This wall closes one side of a spraying drone's electronics box, between two 3 mm plates that lie 44 mm apart, and carries two cooling fans. Measured from the wall's middle and the lower plate's upper face, both plates have slots for it at 85 mm to either side, 2.3 mm wide with a straight length of 24.3 mm; the fans are 25 mm square with M2.5 holes 20 mm apart, and sit 74 mm to either side at a height of 20 mm. The plates' straight edge is 280 mm long there, the clamps of the drone's arms cross the wall's line from 135.8 mm to either side of its middle, the air is dusty and damp, the wall bears only the fans and handling, and 240 are needed a year.

The wall bears almost nothing, so 2 mm phenolic laminate is enough, and it fits the 2.3 mm slots with play. It is routed flat in one set-up.

Four tabs, 24 mm wide, enter the plates' slots and end flush with their outer faces. The plates trap the wall, so it needs no screws of its own. A router leaves a radius in an inside corner, which would keep the wall from seating. A 2.4 mm relief hole on each side of every tab's root removes it.

Between the tabs the wall is 43.8 mm high, 0.2 mm less than the gap, so the plates clamp on their own supports and not on the wall. At 264 mm it stays within the 280 mm edge, and each end stops 3.8 mm short of an arm's clamp.

Each fan gets a 22 mm port, which leaves a rim behind its 25 mm frame, and four 2.9 mm holes for M2.5 screws.

The model, in OpenSCAD:

```openscad
// Side wall.

$fn = 96;

CLEAR_2_5 = 2.9;
TOP = 430;
PLATE_T = 3;
GAP = 44;
CEILING = TOP - PLATE_T;
FLOOR = CEILING - GAP;
WALL_T = 2;
WALL_LENGTH = 264;
TAB = 24;
TAB_AT = 85;
RELIEF = 2.4;
FAN = 25;
FAN_HOLES = 20;
FAN_Y = 74;
FAN_Z = 403;
SIGNS = [1, -1];

function corners(width, length) = [for (i = SIGNS, j = SIGNS) [i * width / 2, j * length / 2]];

FAN_PORTS = [for (s = SIGNS) [s * FAN_Y, FAN_Z - FLOOR]];
FAN_SCREW_HOLES = [for (p = FAN_PORTS, c = corners(FAN_HOLES, FAN_HOLES)) p + c];

module holes(d, places) {
    for (p = places)
        translate(p) circle(d = d);
}

// A wall with tabs on both edges, relieved at their roots; y = 0 is its lower edge.
module wall_outline(length, height, tab, tabs_at, over) {
    difference() {
        union() {
            translate([-length / 2, 0]) square([length, height - 0.2]);
            for (x = tabs_at)
                translate([x - tab / 2, -PLATE_T]) square([tab, PLATE_T + height + over]);
        }
        holes(RELIEF, [for (x = tabs_at, s = SIGNS, y = [0, height - 0.2]) [x + s * (tab + RELIEF) / 2, y]]);
    }
}

module side_wall() {
    linear_extrude(WALL_T)
        difference() {
            wall_outline(WALL_LENGTH, GAP, TAB, [-TAB_AT, TAB_AT], PLATE_T);
            holes(FAN - 3, FAN_PORTS);
            holes(CLEAR_2_5, FAN_SCREW_HOLES);
        }
}

side_wall();
```
